The top tier of a 19-inch telecom power system needs an open-topped case, 442 wide and 131 high, for about 8 kg of breakers, copper and contactors. With x from the front plane (negative rearwards, to -354), y from the middle and z from the underside, M4 screws join it to ears (x -60.5, z 8.5 and 122), straps (x -253 and -269, z 8.5), breaker carrier (x -75, z 36.5 and 95.5) and earth-bar brackets (x -217 and -237, z 10.5); M3 screws hold the front cover (y ±212, z 8.5 and 123.5), top covers (y ±212.5, x -14, -114, -150, -335) and rear panel (x -343, z 11.2 and 122.2). M3 standoffs pressed into the floor carry a signal board (x -315 and -255, y 65 and 195) and a surge arrester (x -275, y -140 and -80), and leads from below come up through a grommet in a 20 mm hole (x -340, y 120). The left wall (y -221) takes a two-hole earth lug on M4 screws (x -29.5 and -19.5, z 66). Two 40 mm bars rise through the floor at x -339, y ±25, breaker cables leave upward at x -38 as far out as y ±212, installers may want a 60 mm side entry, and we build 2,000 a year.

One U of 1.5 mm galvanised steel gives floor and both walls without a seam, punched on a turret and bent on a brake, which suits 2,000 a year without a dedicated die.

Flanges 14 mm wide along the top take the top covers' nuts. At the front a 14 mm floor lip and a 16 mm tab from each wall take the front cover's. Ears and straps screw into clinch nuts, because nobody can hold a nut inside the finished stack. Carrier, brackets and rear panel carry their own nuts, so the wall is countersunk there and stays flush.

The floor is notched 104 mm wide and 31 mm deep from the rear, which leaves 7 mm beside each bar. The top flanges are cut back to y ±212 between x -52 and -24 for the outermost cables. Each wall has a 61 mm knockout on four 3 mm webs, and pressed bridges for cable ties. Powder goes on with threads and earth points masked.

CAD program (CadQuery, mm):

```python
"""DC case."""

import cadquery as cq

U = 44.45
HEIGHT = 8 * U - 0.8  # rack 19, 8U: 3U + 1U + 1U + 3U
HALF = 221  # middle to the outside of the walls
REAR = -354
T_CASE = 1.5
NUT_HOLE = {3: 4.2, 4: 5.4, 6: 8.7}
HEAD = {3: 5.6, 4: 7.5}  # countersunk heads, undercut for thin sheet
CASE_H = 131
DC_Z = HEIGHT - T_CASE - CASE_H
CASE_FRONT = -T_CASE
LOW, HIGH = 8.5, 123.5  # rows of screws
DC_TOP_Z = 122
FLANGE_W, LIP_H, COVER_TAB, COVER_TAB_Z = 14, 14, 16, 119
KNOCKOUT, KNOCKOUT_R, KNOCKOUT_SLOT, KNOCKOUT_WEB = 61, 9, 2, 3
DC_KNOCKOUT = (-122, 48)
TIE_BRIDGE = (15, 3, 2.7)  # length, width, height
DC_BRIDGES = [(-242, 90, 0), (-177, 90, 0), (-112, 90, 0), (-340, 82, 90), (-264, 58, 90)]
BRACKET_X, BRACKET_PITCH, BRACKET_SCREW_Z = -227, 20, 10.5
PAD_AT = (-24.5, 66)
PAD_PITCH = 10
CABLE_SLOT_Y = 212
TOP_SCREW_X, TOP_SCREW_Y = (-335, -150, -114, -14), 212.5
REAR_SCREW_X, REAR_SCREW_Z = -343, (120, 233.5, 344.5)
THUMB_Y = 212
EAR_SCREW_X = -60.5
STRAP_X = -261
STRAP_PITCH = 16
STRAP_SCREW_X = (STRAP_X - STRAP_PITCH / 2, STRAP_X + STRAP_PITCH / 2)
RISER_NOTCH = (-323, 52)
GROMMET_X, GROMMET_Y, GROMMET_D = -340, 120, 20
STANDOFF_D = 4.2
RAIL_X = -58.5
RAIL_Z = 66
CARRIER_SCREW_X, CARRIER_PITCH = -75, 59
CLAMP_X = 20.5  # cage clamps, from the rail's face
SIGNAL_AT = (-285, 130)
SIGNAL_PITCH = (60, 130)
SIGNAL_HOLES = [(i * SIGNAL_PITCH[0] / 2, j * SIGNAL_PITCH[1] / 2) for i in (-1, 1) for j in (-1, 1)]
ARRESTER_AT, ARRESTER_PITCH = (-275, -110), 60
WALL = cq.Workplane("XZ", origin=(0, -HALF, 0))  # outside of the left wall


def block(x, y, z):
    size = [abs(b - a) for a, b in (x, y, z)]
    return cq.Workplane("XY").box(*size, centered=False).translate((min(x), min(y), min(z)))


def pm(size, about=0):
    return about - size, about + size


def fold(outer, inner, bends, t):
    """Folded sheet: what is left between two blocks, both rounded at the bends."""
    return outer.edges(bends).fillet(2 * t).cut(inner.edges(bends).fillet(t))


def holes(body, face, points, d, t):
    return body.copyWorkplane(face).pushPoints(points).hole(d, t)


def nut_holes(body, face, points, thread, t):
    return holes(body, face, points, NUT_HOLE[thread], t)


def sunk_hole(thread, t):
    return round(max(thread + 0.5, HEAD[thread] - 1.4 * t), 1)


def countersinks(body, face, points, thread, t):
    return body.copyWorkplane(face).pushPoints(points).cskHole(sunk_hole(thread, t), HEAD[thread], 90, t)


def bridges(body, places, size, t):
    """Cable tie bridges, pressed into the left wall."""
    length, width, height = size
    hump = (
        cq.Workplane("XY")
        .polyline([(-length / 2, 0), (length / 2, 0), (length / 2 - height, height), (height - length / 2, height)])
        .close()
        .extrude(width / 2, both=True)
    )
    for x, z, angle in places:
        turned = hump.rotate((0, 0, 0), (0, 1, 0), angle).translate((x, -HALF, z))
        body = body.union(turned.translate((0, t, 0))).cut(turned)
    return body


def knockout(body, at, t):
    """Square ring of slots in the left wall, held by four webs."""
    face = cq.Workplane("XZ", origin=(at[0], -HALF, at[1]))
    inside = KNOCKOUT - 2 * KNOCKOUT_SLOT
    ring = (
        face.rect(KNOCKOUT, KNOCKOUT).extrude(-t).edges("|Y").fillet(KNOCKOUT_R)
        .cut(face.rect(inside, inside).extrude(-t).edges("|Y").fillet(KNOCKOUT_R - KNOCKOUT_SLOT))
        .cut(face.rect(KNOCKOUT + 1, KNOCKOUT_WEB).extrude(-t))
        .cut(face.rect(KNOCKOUT_WEB, KNOCKOUT + 1).extrude(-t))
    )
    return body.cut(ring)


def top(z):
    return cq.Workplane("XY", origin=(0, 0, z))


def tie_screws(inner_z, outer_z):
    """Where ear and strap meet a case: both at the lower edge, the ear also at the upper."""
    return [(EAR_SCREW_X, outer_z)] + [(x, inner_z) for x in (EAR_SCREW_X, *STRAP_SCREW_X)]


DC_TIES = tie_screws(LOW, DC_TOP_Z)
PAD_HOLES = [(x, PAD_AT[1]) for x in pm(PAD_PITCH / 2, PAD_AT[0])]


def case_half():
    """Left half of a case: floor, wall, top flange, and the lip and tab that take the cover's screws."""
    t = T_CASE
    length = (REAR, CASE_FRONT - 3 * t)
    back = CASE_FRONT - 5.5 * t  # lip and tab overlap the floor and wall
    shell = fold(
        block(length, (-HALF, 0), (0, CASE_H)),
        block(length, (t - HALF, 0), (t, CASE_H - t)),
        "|X and <Y",
        t,
    ).cut(block(length, (FLANGE_W - HALF, 0), (CASE_H - t, CASE_H)))
    lip = fold(
        block((back, CASE_FRONT), (3 * t - HALF, 0), (0, LIP_H)),
        block((back, CASE_FRONT - t), (3 * t - HALF, 0), (t, LIP_H)),
        "|Y and >X and <Z",
        t,
    )
    tab_z = (COVER_TAB_Z, CASE_H - 2 * t)
    tab = fold(
        block((back, CASE_FRONT), (-HALF, COVER_TAB - HALF), tab_z),
        block((back, CASE_FRONT - t), (t - HALF, COVER_TAB - HALF), tab_z),
        "|Z and >X and <Y",
        t,
    )
    half = shell.union(lip).union(tab)
    front = cq.Workplane("YZ", origin=(CASE_FRONT, 0, 0))
    half = nut_holes(half, front, [(-THUMB_Y, LOW), (-THUMB_Y, HIGH)], 3, t)
    half = nut_holes(half, WALL, DC_TIES, 4, t)
    half = nut_holes(half, top(CASE_H), [(x, -TOP_SCREW_Y) for x in TOP_SCREW_X], 3, t)
    half = countersinks(half, WALL, [(CARRIER_SCREW_X, z) for z in pm(CARRIER_PITCH / 2, RAIL_Z)], 4, t)
    half = countersinks(half, WALL, [(REAR_SCREW_X, z - DC_Z) for z in REAR_SCREW_Z[1:]], 3, t)
    half = knockout(half, DC_KNOCKOUT, t)
    return bridges(half, DC_BRIDGES, TIE_BRIDGE, t)


FLOOR_STANDOFFS = [(SIGNAL_AT[0] + x, SIGNAL_AT[1] + y) for x, y in SIGNAL_HOLES] + [(ARRESTER_AT[0], y) for y in pm(ARRESTER_PITCH / 2, ARRESTER_AT[1])]

bracket_x = pm(BRACKET_PITCH / 2, BRACKET_X)
case = case_half()
case = countersinks(case, WALL, [(x, BRACKET_SCREW_Z) for x in bracket_x], 4, T_CASE)
case = holes(case, WALL, [(x, DC_TOP_Z) for x in STRAP_SCREW_X + bracket_x], 4, T_CASE)  # spare, for a tier above
case = case.cut(block(pm(14, RAIL_X + CLAMP_X), (-CABLE_SLOT_Y, 0), (CASE_H - T_CASE, CASE_H)))  # passes the outer poles' cables
case = case.mirror("XZ", union=True)
case = nut_holes(case, WALL, PAD_HOLES, 4, T_CASE)
case = holes(case, top(T_CASE), FLOOR_STANDOFFS, STANDOFF_D, T_CASE)
case = holes(case, top(T_CASE), [(GROMMET_X, GROMMET_Y)], GROMMET_D, T_CASE)
case = case.cut(block((REAR, RISER_NOTCH[0]), pm(RISER_NOTCH[1]), (0, T_CASE)))

result = case
```
